The lower shell of a ball launcher's base hangs behind a table's end and carries feeder, bowl and balls, about 17 N acting 114 mm behind the edge. Measured from the table's edge, the centre plane and the tub's underside, it rests on two steel wings that reach 66 mm back, with 4.2 mm screws at x = ±40, y = 22 and 54. A steel upright 44 mm wide and 47 mm high stands at its front, with bolt heads out to y = 7.1. The feeder's floor sits at z = 50 on four points, (±70, 26) and (±55.6, 180.3), and is screwed from below together with the lid, whose seam is at z = 55: 176 mm wide in front, 96.5 mm in radius about y = 114 behind. A 32 × 56 mm circuit board, a 9 × 16 mm socket at x = -58, z = 47, a cord and the 42.6 mm ball way also need places. Indoor use; 20,000 a year.

The tub is a cantilever held near its front, so the stiffness belongs between the front wall and the wing screws. I mould it in ABS, with 2.5 mm walls, a 3 mm floor and 1.5° of draft.

The load tips the tub over the wings' rear ends and pulls the front screws with about 17 × 48 / 44 = 19 N. Each pair of bosses therefore stands in a 2.2 mm gusset, which falls from 48 mm high near the front wall to about 17 mm at the rear boss. Low cross ribs join left and right.

A walled recess, which reaches back to about y = 8 mm, clears the upright and its bolt heads. The four posts are hollow up to z = 47.5, so that 16 mm screws reach through the feeder floor into the lid. Openings for ball, socket and cord all run up to the seam: the mould needs no slides, and the fitted socket and cord drop in from above. A 2 mm lip locates the lid.

The model, in CadQuery:

```python
"""Base tub. The origin is at the underside on the feeder's axis, so y here is the distance from the table's edge less 114."""

import math
import cadquery as cq

WAY = 21.3  # half the width of the ball's way: close, so that the pushed queue can't zigzag and lock
DRAFT = 0.6
BOSS_D = 6.4
PILOT_D = 2.3
CLEAR_D = 3.2
SCREW_GRIP = 9.5
FEED_Y = 114
BASE_R, BASE_FRONT_HALF, BASE_CORNER_R = 96.5, 88, 10
BASE_WALL, BASE_DRAFT, BASE_FLOOR = 2.5, 1.5, 3
SEAM_Z = 55
TUB_EDGE_R = 4
LIP_H, LIP_INSET = 2, 1.3
SOCKET_X = -58
SOCKET_Z = 47
SOCKET_W = 9
SOCKET_H = 16
POST_RING, POST_ANGLE = 86.5, 50
POSTS = [(s * x, y) for x, y in ((70, -88), (POST_RING * math.cos(math.radians(POST_ANGLE)), POST_RING * math.sin(math.radians(POST_ANGLE)))) for s in (-1, 1)]
POST_D, POST_BORE, POST_SEAT = 10.2, 7.4, 47.5
TONGUE_HALF = 22
TONGUE_TOP = 47
RECESS_DEPTH, GUSSET_X = 8.2, (-40, 40)
CORD_ANGLE = 115
GROMMET_HOLE = 8
CORD_Z = SEAM_Z - GROMMET_HOLE / 2
JUNCTION_AT = (-50, -22)
JUNCTION_Z = 10
JUNCTION_HOLE_Y = 23
PAN_Z = 50
BRACKET_SCREWS = [(x, y) for y in (22, 54) for x in GUSSET_X]


def polar(radius, angle, centre=(0, 0)):
    return (centre[0] + radius * math.cos(math.radians(angle)), centre[1] + radius * math.sin(math.radians(angle)))


def lean(height, angle=DRAFT):
    """How far a drafted wall moves over that height."""
    return height * math.tan(math.radians(angle))


def rectangle(x0, y0, x1, y1):
    return cq.Workplane("XY").moveTo((x0 + x1) / 2, (y0 + y1) / 2).rect(abs(x1 - x0), abs(y1 - y0))


def prism(outline, z0, z1, draft=DRAFT, edge=0):
    """The outline at z0, drawn to z1 and narrowing by the draft; edge rounds the far end."""
    solid = outline.extrude(abs(z1 - z0), taper=draft)
    if edge:
        solid = solid.faces(">Z").edges().fillet(edge)
    if z1 < z0:
        solid = solid.mirror("XY")
    return solid.translate((0, 0, z0))


def peg(at, diameter, z0, z1, draft=DRAFT):
    """A round boss or core pin: that diameter at z0, narrowing toward z1."""
    return prism(cq.Workplane("XY").moveTo(*at).circle(diameter / 2), z0, z1, draft)


def pilot(at, diameter, mouth, floor):
    """A drafted hole for a tapping screw, of that diameter where the screw grips."""
    return peg(at, diameter + lean(min(abs(floor - mouth), SCREW_GRIP)), mouth, floor)


def rib(start, end, thickness, root, tip):
    """A wall along a line, that thick at its root."""
    dx, dy = end[0] - start[0], end[1] - start[1]
    middle = ((start[0] + end[0]) / 2, (start[1] + end[1]) / 2)
    outline = cq.Workplane("XY").pushPoints([middle]).slot2D(math.hypot(dx, dy) + thickness, thickness, math.degrees(math.atan2(dy, dx)))
    return prism(outline, root, tip)


def base_plan(inset=0):
    """Square in front, round behind."""
    corner = (BASE_FRONT_HALF, -FEED_Y)
    touch = math.degrees(math.atan2(corner[1], corner[0]) + math.acos(BASE_R / math.hypot(*corner)))
    # Centre of the corner's round, which touches the front and the leaning side
    y = -FEED_Y + BASE_CORNER_R
    x = (BASE_R - BASE_CORNER_R - y * math.sin(math.radians(touch))) / math.cos(math.radians(touch))
    radius, corner_r = BASE_R - inset, BASE_CORNER_R - inset
    middle = polar(corner_r, (touch - 90) / 2, (x, y))
    side = polar(corner_r, touch, (x, y))
    back = polar(radius, touch)
    return (
        cq.Workplane("XY")
        .moveTo(-x, y - corner_r)
        .lineTo(x, y - corner_r)
        .threePointArc(middle, side)
        .lineTo(*back)
        .threePointArc((0, radius), (-back[0], back[1]))
        .lineTo(-side[0], side[1])
        .threePointArc((-middle[0], middle[1]), (-x, y - corner_r))
        .close()
    )


def tub_notches():
    """The ball's way, the socket's window and the cord's notch, all open to the seam."""
    top = SEAM_Z + LIP_H + 1
    cord = [
        prism(rectangle(BASE_R - 6, -GROMMET_HOLE / 2 - lean(top - CORD_Z), BASE_R + 4, GROMMET_HOLE / 2 + lean(top - CORD_Z)), top, CORD_Z),
        cq.Workplane("YZ", origin=(BASE_R - 5.9, 0, CORD_Z)).circle(GROMMET_HOLE / 2).extrude(9.8),
    ]
    return [
        prism(rectangle(-WAY - 1.7, -FEED_Y - 5, WAY + 1.7, -FEED_Y + 8), top, PAN_Z),
        *[solid.rotate((0, 0, 0), (0, 0, 1), CORD_ANGLE) for solid in cord],
        prism(rectangle(SOCKET_X - SOCKET_W / 2 - lean(top - SOCKET_Z), -FEED_Y - 5, SOCKET_X + SOCKET_W / 2 + lean(top - SOCKET_Z), -FEED_Y + 5), top, SOCKET_Z - SOCKET_H / 2),
    ]


def tub_recess(wall=0):
    """Room for the steel upright and the heads of its bolts, with that much wall round it."""
    half, top = TONGUE_HALF + 0.3 + wall + lean(TONGUE_TOP), TONGUE_TOP + 0.5 + wall
    return prism(rectangle(-half, -FEED_Y - 5, half, -FEED_Y + RECESS_DEPTH + wall), 0, top)


bosses = [(x, y - FEED_Y) for x, y in BRACKET_SCREWS]
stands = [(JUNCTION_AT[0], JUNCTION_AT[1] + s * JUNCTION_HOLE_Y) for s in (-1, 1)]

room = prism(base_plan(BASE_WALL), SEAM_Z, BASE_FLOOR, BASE_DRAFT, TUB_EDGE_R - 2)
# The recess's walls, bosses for the wing screws with their gussets and ribs, posts and board stands
room = room.cut(tub_recess(BASE_WALL))
above_gussets = cq.Workplane(cq.Plane((0, -FEED_Y + 8, PAN_Z - 2), (1, 0, 0), (0, 2, 3))).box(400, 400, 200, centered=(True, True, False))
for x in GUSSET_X:
    room = room.cut(rib((x, -FEED_Y), (x, bosses[-1][1]), 2.2, 1, PAN_Z - 2).cut(above_gussets))
for at in bosses:
    room = room.cut(peg(at, 8.8, 1, 18.5))
for x, y in bosses[::2]:
    room = room.cut(rib((x, y), (-x, y), 1.8, 1, 13))
for at in POSTS:
    room = room.cut(peg(at, POST_D, 0, PAN_Z))
for at in stands:
    room = room.cut(peg(at, BOSS_D, 1, JUNCTION_Z))

tub = (
    prism(base_plan(), SEAM_Z, 0, BASE_DRAFT, TUB_EDGE_R)
    .union(prism(base_plan(LIP_INSET), SEAM_Z, SEAM_Z + LIP_H, 0))
    .cut(prism(base_plan(BASE_WALL), SEAM_Z, SEAM_Z + LIP_H, 0))
    .cut(room)
    .cut(tub_recess())
)
for notch in tub_notches():
    tub = tub.cut(notch)
for at in POSTS:
    tub = tub.cut(peg(at, POST_BORE, 0, POST_SEAT)).cut(peg(at, CLEAR_D, POST_SEAT, PAN_Z, 0))
for at in bosses:
    tub = tub.cut(pilot(at, 3.5, 0, 16))
for at in stands:
    tub = tub.cut(pilot(at, PILOT_D, JUNCTION_Z, 1.5))

result = tub
```
